A 40 W brushless motor needs a shaft to carry its rotor and drive a pinion. All positions count from the gear motor's mounting face, rising to the rear. The pinion has a 10 mm bore and a 3 mm wide keyway, and lies from 49.7 to 62.

Next come a bearing, 12 x 28 x 8, from 64 to 72; a steel rotor core with a 14 mm bore from 74.5 to 90.5; a sensing magnet with a 12 mm bore, glued on, from 93 to 97; and a bearing, 8 x 22 x 7, from 98 to 105. A wave washer pushes the rear bearing forwards with about 30 N. Peak torque is 0.35 Nm, reversing, at up to 2,700 rpm. Three planets surround the pinion, so it adds no side load. Yearly need: 5,000.

The neighbours slide on from both ends, so the diameters fall both ways from a 16 mm collar between front bearing and core. The bearing stops against its front and the core against its rear.

Torque is no problem: 0.35 Nm at the 9.5 mm relief gives about 2 MPa. Plain C45 is enough, turned from both ends.

The journals are ground 0.006 mm over 12 and 8 mm, a light press for the inner rings, and the nose 0.02 mm over 10 for the pinion. Reliefs 1.5 mm wide at the ground shoulders let pinion and bearings seat fully. The core's seat is 0.04 mm over and knurled, so it grips without a second key. The magnet's seat is 11.9 mm, which leaves room for glue. A keyseat 8 mm long and 1.8 mm deep takes a 3 mm key for the pinion.

The part in CadQuery (millimetres):

```python
"""Rotor shaft. z counts from the gear motor's mounting face, rising to the rear."""

import math
import cadquery as cq

LEAD_IN, EDGE = 0.5, 0.3
JOURNAL_OVER = 0.006
KEY_GRIP = 0.02
PINION_X = 49.7
PINION_LENGTH = 12.3
PINION_BORE = 10
PINION_KEY = (3, 8)
PINION_KEYSEAT = 1.8
RELIEF_GROOVE = (1.5, 0.25)  # width and depth beside ground shoulders
FRONT_BEARING, FRONT_BEARING_X = (12, 28, 8), 64  # 6001-2RS, whose seals keep the grease off the windings
REAR_BEARING, REAR_BEARING_X = (8, 22, 7), 98  # 608-ZZ, floating against the wave washer
STATOR_X = 75
STATOR_BORE = 41
LAMINATIONS = 30
LAMINATION_THICK = 0.5
STACK = LAMINATIONS * LAMINATION_THICK
AIR_GAP = 0.5
MAGNET_D = STATOR_BORE - 2 * AIR_GAP
CORE_LENGTH = 16
CORE_BORE = 14
GLUE_GAP = 0.1
CORE_X = STATOR_X + (STACK - CORE_LENGTH) / 2
NOSE_X, COLLAR_D, CORE_PRESS, NOSE_PRESS = 50, 16, 0.04, 0.02  # the core's seat is knurled
SENSE_X, SENSE_MAGNET = 93, (12, MAGNET_D, 4)


def chamfered(points):
    """(r, z) corners; a third number chamfers that corner."""
    out = []
    for k, (r, z, *size) in enumerate(points):
        if not size:
            out.append((r, z))
            continue
        for other in (points[k - 1], points[(k + 1) % len(points)]):
            share = size[0] / math.dist((r, z), other[:2])
            out.append((r + (other[0] - r) * share, z + (other[1] - z) * share))
    return out


def half_section(points):
    """The half section of a turned piece."""
    return cq.Workplane("XZ").polyline(chamfered(points)).close()


NOSE_END_X = PINION_X + PINION_LENGTH
COLLAR_X = FRONT_BEARING_X + FRONT_BEARING[2]
PINION_KEY_X = (NOSE_X + NOSE_END_X) / 2
NOSE_D, FRONT_JOURNAL_D, REAR_JOURNAL_D = PINION_BORE + NOSE_PRESS, FRONT_BEARING[0] + JOURNAL_OVER, REAR_BEARING[0] + JOURNAL_OVER
CORE_SEAT_D, SENSE_SEAT_D, ROTOR_END_X = CORE_BORE + CORE_PRESS, SENSE_MAGNET[0] - GLUE_GAP, REAR_BEARING_X + REAR_BEARING[2]
ROTOR_RELIEFS = [(NOSE_END_X - RELIEF_GROOVE[0], PINION_BORE), (COLLAR_X - RELIEF_GROOVE[0], FRONT_BEARING[0]), (REAR_BEARING_X, REAR_BEARING[0])]

shaft = half_section([
    (0, NOSE_X),
    (NOSE_D / 2, NOSE_X, LEAD_IN),
    (NOSE_D / 2, NOSE_END_X),
    (FRONT_JOURNAL_D / 2, NOSE_END_X, EDGE),
    (FRONT_JOURNAL_D / 2, COLLAR_X),
    (COLLAR_D / 2, COLLAR_X),
    (COLLAR_D / 2, CORE_X),
    (CORE_SEAT_D / 2, CORE_X),
    (CORE_SEAT_D / 2, SENSE_X, LEAD_IN),
    (SENSE_SEAT_D / 2, SENSE_X),
    (SENSE_SEAT_D / 2, REAR_BEARING_X, EDGE),
    (REAR_JOURNAL_D / 2, REAR_BEARING_X),
    (REAR_JOURNAL_D / 2, ROTOR_END_X, LEAD_IN),
    (0, ROTOR_END_X),
]).revolve(360, (0, 0, 0), (0, 1, 0))

for start, d in ROTOR_RELIEFS:
    shaft = shaft.cut(
        cq.Workplane("XY", origin=(0, 0, start))
        .circle(d / 2 + 0.1)
        .circle(d / 2 - RELIEF_GROOVE[1])
        .extrude(RELIEF_GROOVE[0])
    )

keyway = (
    cq.Workplane("YZ", origin=(PINION_BORE / 2 - PINION_KEYSEAT, 0, PINION_KEY_X))
    .slot2D(PINION_KEY[1], PINION_KEY[0] - KEY_GRIP, 90)
    .extrude(PINION_KEY[0])
)

result = shaft.cut(keyway)
```
